This part carries the tester's own fibre end at the test port, and everything that the user unscrews to clean it. The fibre end's position must not change when that is refitted. Z runs outward from the deck's face, on the port's axis.

- **Deck:** plastic, 2.5 mm thick, hole 8.2, with two pips of 2.5 diameter, 1.5 high, at Y ±5.5.
- **Behind it:** an M8 x 0.75 nut, 2 mm thick.
- **Ferrule:** 2.5 diameter, 10.5 long, front end at Z 7.5, with a 4 mm hub behind it.
- **Removable adapter:** its flange seats at Z 6. It has a 2.5 mm pin, 1.5 long, at Y 5.5, and a centring tube of 4.7 diameter that reaches down to Z 1.0.
- **Clamping ring:** M16 x 0.75 inside, lower end at Z 2.2.

Plugs push with about 10 N, and the ring is tightened by hand, many times. 20,000 a year.

Repeatable seating means that ferrule bore, centring bore and thread must share one axis, so the body is turned from brass. Nickel plating protects it from hands and weather.

The ferrule is glued in a 2.52 mm bore, 3.8 mm long, with a 4.2 mm bore behind for its hub. A 4.8 mm counterbore takes the adapter's tube with 0.05 mm a side and goes down to Z 0.8, so the tube never bottoms. The ferrule's end stands 1.5 mm above the top face, where it can be wiped.

An 18 mm flange, 1 mm thick, sits on the deck, and the M8 stud takes the nut behind. Both threads end in 1.2 mm reliefs.

Two 2.7 mm holes run right through at Y ±5.5. From below they drop over the deck's pips, so the ring's torque cannot turn the body. From above, either one takes the adapter's pin, so the adapter fits in two positions half a turn apart.

The model, in CadQuery:

```python
"""Port body."""

import cadquery as cq

KEY_Y = 5.5
KEY_D = 2.5
RELIEF = 1.2
STUD_D = 8
STUD_L = 6
STUD_NECK = 6.8
PORT_D, PORT_H, PORT_NECK, PORT_FLANGE, FLANGE_T = 16, 6, 14.8, 18, 1
FERRULE_BORE = 2.52
FERRULE_L = 10.5
OPTICAL_Z = 7.5
HUB_D = 4
SLEEVE_L = 11.4
SC_HOLDER = 4.7


def turned(points):
    """A solid of revolution about Z, from (diameter, z)."""
    return (
        cq.Workplane("XZ")
        .polyline([(d / 2, z) for d, z in points])
        .close()
        .revolve(360, (0, 0, 0), (0, 1, 0))
    )


FERRULE_SEAT, SLEEVE_SEAT = OPTICAL_Z - FERRULE_L, OPTICAL_Z - SLEEVE_L / 2
HOLDER_BORE, HOLDER_SEAT = SC_HOLDER + 0.1, SLEEVE_SEAT - 1
STUD = [(STUD_D - 1, -STUD_L), (STUD_D, 0.5 - STUD_L), (STUD_D, -RELIEF), (STUD_NECK, -RELIEF), (STUD_NECK, 0)]

port = turned(STUD + [(PORT_FLANGE, 0), (PORT_FLANGE, FLANGE_T), (PORT_NECK, FLANGE_T), (PORT_NECK, FLANGE_T + RELIEF), (PORT_D, FLANGE_T + RELIEF),
                      (PORT_D, PORT_H - 0.5), (PORT_D - 1, PORT_H), (0, PORT_H), (0, -STUD_L)])
port = port.faces(">Z").workplane().cboreHole(FERRULE_BORE, HOLDER_BORE, PORT_H - HOLDER_SEAT)
port = port.faces("<Z").workplane().hole(HUB_D + 0.2, STUD_L + FERRULE_SEAT)
port = port.faces(">Z").workplane().pushPoints([(0, -KEY_Y), (0, KEY_Y)]).hole(KEY_D + 0.2)

result = port
```
